This cover closes the lower back of a scanner's handle column. Datum: the middle of the frame sheet's rear face, level with the top of the column's lower beam.

The beam reaches 40 mm down and 25 mm back, where it is 164 mm wide. From there its sides slope out to ±104 mm at 6 mm back, and its arms go on sideways to ±147.5 mm. A latch's pull ring has a shank of 8 mm that comes out rearward at 10 mm up and rises 17 mm; the ring is fitted last.

Another cover follows 55 mm up. There the outline is 210 mm wide as far as 13 mm back, then narrows to 156 mm at 35 mm back. Cover the latch and plates down to about 100 mm below the datum.

The frame has ears at ±90 mm, 22 mm up, with plain 4.8 mm holes; M4 screws go through them into inserts in the front cover. Guards over the column's sides need holding at ±96 mm, 10 mm up, from behind, on faces 27 mm back. Dark colour; 80 a year.

The shell has to match its neighbour's faceted outline, let the beam's arms out and carry the side guards. Printed PA12 does all this in one piece, and 80 a year wouldn't repay a mould.

The skin is 2.5 mm thick and runs from 102 mm below the datum to the seam, open at top and bottom. Openings for the beam's arms leave 0.3 mm above and below. The ring's shank moves in an upright slot 22 × 51 mm, which also gives fingers some room.

Two M4 screws hold the shell to the frame's ears through bosses with 4 mm floors. Their holes are 4.8 mm, since printed parts vary over their length, and deep 8.5 mm wells sink the heads. Two pads with heat-set M4 inserts take the side guards. Paint covers the grain of the print.

The part in CadQuery (millimetres):

```python
"""Lower rear shell. x points to the rear and z up the column; the brief's datum lies at x = 17, y = 0, z = 190."""

from math import atan2, cos, degrees, radians, sin

import cadquery as cq

SIDES = (-1, 1)  # left, right


def polar(radius, angle, centre=(0, 0)):
    return centre[0] + radius * cos(radians(angle)), centre[1] + radius * sin(radians(angle))


def bearing_to(a, b):
    return degrees(atan2(b[1] - a[1], b[0] - a[0]))


def whole(half):
    """An outline from its half on +y."""
    return [*half, *((x, -y) for x, y in reversed(half))]


GAP = 0.3  # between printed pieces
WALL = 2.5
INSERT_LENGTH = 6
LOWER_YOKE_Z = (150, 190)
SPINE_X = 14
SPINE_SHEET = 3
SPLIT = SPINE_X + SPINE_SHEET
LATCH_LIFT = 17
RING_Z = 200
LOWER_ROWS = [
    (88, -38, 44, -30, 82, 42, 50, 70),
    (165, -52, 40, -35, 102, 37, 52, 80),
    (245, -60, 88, -44, 105, 30, 52, 78),
    (380, -79, 92, -62, 105, 30, 52, 78),
    (622, -58, 94, -48, 105, 30, 52, 78),
]
LOW_SEAM = 245
CAP_PAD = (44, 96, 200)
SHELL_SCREW_Y, SHELL_SCREW_Z = 90, 212
SHELL_HOLE, SHELL_SINK = 4.8, 8.5  # ISO 273 coarse, as printed shells scatter over their length


def across(x):
    """Workplane for y and z, at x."""
    return cq.Workplane("YZ", origin=(x, 0, 0))


def inset(points, by):
    """A convex outline, listed counter-clockwise, drawn in by that much."""
    out = []
    for before, here, after in zip([points[-1], *points], points, [*points[1:], points[0]]):
        a, b = bearing_to(before, here), bearing_to(here, after)
        half = (b - a) % 360 / 2
        out.append(polar(by / cos(radians(half)), a + half + 90, here))
    return out


def column_body(wall):
    sections = []
    for z, front, front_y, start, half, end, back, back_y in LOWER_ROWS:
        corners = inset(whole([(back, back_y), (end, half), (start, half), (front, front_y)]), wall)
        sections.append(cq.Wire.makePolygon([cq.Vector(x, y, z) for x, y in corners], close=True))
    return cq.Workplane(obj=cq.Solid.makeLoft(sections, True))


screws = [(s * SHELL_SCREW_Y, SHELL_SCREW_Z) for s in SIDES]
pads = [(s * CAP_PAD[1], CAP_PAD[2]) for s in SIDES]

# The column's skin, with the bosses of its screws
room = column_body(WALL).cut(
    across(SPLIT)
    .pushPoints([(s * (SHELL_SCREW_Y + 10), SHELL_SCREW_Z) for s in SIDES])
    .slot2D(20 + 12.5, 12.5)
    .extrude(40)
)
zone = cq.Workplane("XY", origin=(SPLIT, -200, 0)).box(
    150 - SPLIT, 400, LOW_SEAM - GAP / 2, centered=False
)
part = column_body(0).cut(room).intersect(zone)

# Screw holes
part = part.cut(across(SPLIT + 4).pushPoints(screws).circle(SHELL_SINK / 2).extrude(40))
part = part.cut(across(SPLIT + 4).pushPoints(screws).circle(SHELL_HOLE / 2).extrude(-4))

# Room for the lower yoke
part = part.cut(
    cq.Workplane("XY", origin=(0, 0, LOWER_YOKE_Z[0] - GAP))
    .pushPoints([(31 / 2, s * (86 + 130) / 2) for s in SIDES])
    .rect(31, 130 - 86)
    .extrude(LOWER_YOKE_Z[1] - LOWER_YOKE_Z[0] + 2 * GAP)
)

# Latch slot
part = part.cut(
    across(40)
    .center(0, RING_Z + (LATCH_LIFT - 12) / 2)
    .slot2D(LATCH_LIFT + 12 + 22, 22, 90)
    .extrude(20)
)

# Raised seats with inserts
part = part.union(across(CAP_PAD[0]).pushPoints(pads).circle(10 / 2).extrude(-11))
part = part.cut(
    across(CAP_PAD[0]).pushPoints(pads).circle((4 + 1) / 2).extrude(-(INSERT_LENGTH + 1.5))
)

result = part
```
